- Bottom half of an egg-shaped camera housing under a quadcopter.
- Datum: lens axis under the tilt pivot; y toward the tail, z up.
- Upper half: meets at z = 0, 47 mm wide at most, from y = -33 to 29. Four 2 x 8 tapping screws come from above at (±17, ±15), heads at z = 1.5. It has a rebate for a lip along both flanks, and no vents.
- Circuit board: 32.6 x 32, from y = -15 to 17, underside at z = -1, with corners cut away round the screws. A tongue 15 wide runs on to y = 26.4, with a card holder 14 wide under it, down to z = -2.8. The board sheds 2 W.
- MicroSD card, 11 x 1, leaves through the tail at z = -2.4 to -1.4.
- Lens ring: 22 neck in the nose wall, which may be 1.2 thick.
- Image sensor: 14.4 square, y = -24.2 to -20.7. It must stay upright.
- Stay within 26 of the lens axis, for ground clearance.
- Outdoors, dry. 100,000 a year.

The lens ring, sensor and board can be laid into this half from above, and the upper half then traps it. That makes assembly quick and lets the part draw straight from its mould, without slides. ABS with a 1.2 wall serves.

Four bosses, 4.5 across, take the screws. Beside each a small ledge ends at z = -1.1, just under the board, so the board rests between the bosses and cannot slide. Two upright keys leave 0.1 to 0.2 on each side of the sensor and keep the picture level.

The nose has half of a 22.2 hole, which closes round the lens ring's neck. At the tail a notch 12 wide and 2.8 deep frees the card.

A lip 0.5 thick and 0.8 high runs along both flanks and aligns the halves. Three slots in the bottom, 1.6 wide, let out only a little of the board's heat, since warm air rises and the upper half has no vents. Most of the 2 W passes through the skin of both halves, about 90 cm² at 5 W/m²K, so in still air the inside settles some 2 / (0.009 x 5) = 44 K above the air outside. Rotor wash lowers that in flight. On the ground on a 35 °C day it means nearly 80 °C, which is hard on the board and close to what ABS bears. Run the camera that way in a trial housing before the mould is cut; if the board gets too hot, the upper half needs slots in its top as well.

The model, in build123d:

```python
"""Camera lower shell."""

import math
from functools import cache
from build123d import *

WALL = 1.2
PLAY = 0.15  # between moulded pieces
LAP = 0.5
LAP_PLAY = PLAY
PILOT = 1.7
BOSS = 4.5
CAMERA_Y = 2
CAMERA = [(-31, 15), (-22, 19), (-10, 22.2), (4, 23.4), (17, 22), (26, 18.5), (30, 14)]
BEZEL_NECK = 22
CAMERA_FLAT = -21
CAMERA_SCREWS = [(x, y) for x in (-17, 17) for y in (-15, 15)]
CAMERA_LAP, CAMERA_LIP = 24, 0.8  # half the length and the height of the lip between the shells


def tan(degrees):
    return math.tan(math.radians(degrees))


def block(x0, x1, y0, y1, z0, z1):
    return Solid.make_box(abs(x1 - x0), abs(y1 - y0), abs(z1 - z0), Plane((min(x0, x1), min(y0, y1), min(z0, z1))))


def post(at, root, tip, d, draft=0.6):
    """A boss or core pin along z, d across at its tip and wider toward its root."""
    return Solid.make_cone(d / 2 + abs(tip - root) * tan(draft), d / 2, abs(tip - root), Plane((*at, root), z_dir=(0, 0, tip - root)))


def pilot(at, mouth, end):
    """The drafted hole for a tapping screw."""
    return post(at, mouth, end, PILOT - 2 * abs(end - mouth) * tan(0.6))


def rib(a, b, root, tip, thick=0.9, draft=0.6):
    """A drafted wall from a to b."""
    run = Vector(*b) - Vector(*a)
    side, foot = Vector(-run.Y, run.X).normalized(), thick / 2 + abs(tip - root) * tan(draft)
    corners = [Vector(*a, z) + side * w for w, z in ((-foot, root), (foot, root), (thick / 2, tip), (-thick / 2, tip))]
    return Solid.extrude(Face(Wire.make_polygon(corners)), run)


def slot(a, b, z0, z1, wide):
    """A round-ended slot along z."""
    run = Vector(*b) - Vector(*a)
    place = Location((*a, z0), (0, 0, math.degrees(math.atan2(run.Y, run.X))))
    return Solid.extrude(Face(egg(((0, wide / 2), (run.length, wide / 2)))), (0, 0, z1 - z0)).moved(place)


def egg(ends, inset=0.0, z=0.0):
    """Two arcs (x, radius) and their tangents."""
    (x0, r0), (x1, r1) = [(x, r - inset) for x, r in ends]
    cos = (r0 - r1) / (x1 - x0)
    a, b, c, d = [(x + r * cos, side * r * math.sqrt(1 - cos * cos), z) for x, r, side in ((x0, r0, 1), (x0, r0, -1), (x1, r1, -1), (x1, r1, 1))]
    return Wire([Edge.make_three_point_arc(a, (x0 - r0, 0, z), b), Edge.make_line(b, c), Edge.make_three_point_arc(c, (x1 + r1, 0, z), d), Edge.make_line(d, a)])


def rod(start, way, long, d):
    return Solid.make_cylinder(d / 2, long, Plane(start, z_dir=way))


@cache
def camera_body(inset):
    nose, tail = CAMERA[0][0] + inset, CAMERA[-1][0] - inset
    with BuildPart() as body:
        with BuildSketch():
            with BuildLine():
                side = Spline([(r - inset * k, y) for (y, r), k in zip([(nose, CAMERA[0][1]), *CAMERA[1:-1], (tail, CAMERA[-1][1])], (0.6, 1.07, 1.02, 1, 1.03, 1.25, -0.1))])
                Polyline(side @ 1, (0, tail + 0.8), (0, nose - 0.5), side @ 0)  # the ends are shallow cones, for draft
            make_face()
        revolve(axis=Axis.Y)
        split(bisect_by=Plane.XY.offset(CAMERA_FLAT + inset))
    return body.part.solid().moved(Pos(0, -CAMERA_Y))


def camera_half(side, bosses):
    with BuildPart() as room:
        add(camera_body(WALL))
        add(bosses, mode=Mode.SUBTRACT)
    with BuildPart() as half:
        add(camera_body(0))
        add(room.part, mode=Mode.SUBTRACT)
        split(bisect_by=Plane.XY, keep=Keep.TOP if side > 0 else Keep.BOTTOM)
        add(rod((0, CAMERA[0][0] - CAMERA_Y - 1, 0), (0, 1, 0), 3, BEZEL_NECK + 0.2), mode=Mode.SUBTRACT)
    return half.part


def camera_lap(outside, inside, long, high):
    """A strip along each flank of the seam, between two depths under the skin."""
    outer, inner = (camera_body(inset).split(Plane.XY).faces().sort_by(Axis.Z)[0] for inset in (outside, inside))
    return Solid.extrude(Face(outer.outer_wire(), [inner.outer_wire()]), (0, 0, high)) & block(-30, 30, -long, long, 0, high)


tail = CAMERA[-1][0] - CAMERA_Y
with BuildPart() as shell:
    keys = [rib((way * 7.85, -24), (way * 7.85, -20.5), -24, -1) for way in (-1, 1)]  # they keep the sensor upright
    ledges = [rib((x, y), (0.8 * x, 0.82 * y), -24, -1.1) + post((0.8 * x, 0.82 * y), -24, -1.1, 1.2) for x, y in CAMERA_SCREWS]  # the board lies on these, between the bosses
    add(camera_half(-1, [*(post(at, -24, 0, BOSS) for at in CAMERA_SCREWS), *keys, *ledges]))
    add(camera_lap(LAP + LAP_PLAY, 2 * LAP + LAP_PLAY, CAMERA_LAP, CAMERA_LIP))  # lip
    add([pilot(at, 0, -7.5) for at in CAMERA_SCREWS], mode=Mode.SUBTRACT)
    add(block(-6, 6, tail - 3, tail + 1, -2.8, 0), mode=Mode.SUBTRACT)  # for a microSD card, 11 x 1
    add([slot((x, -3), (x, 9), -25, -18, 1.6) for x in (-4, 0, 4)], mode=Mode.SUBTRACT)  # vents

result = shell.part
```
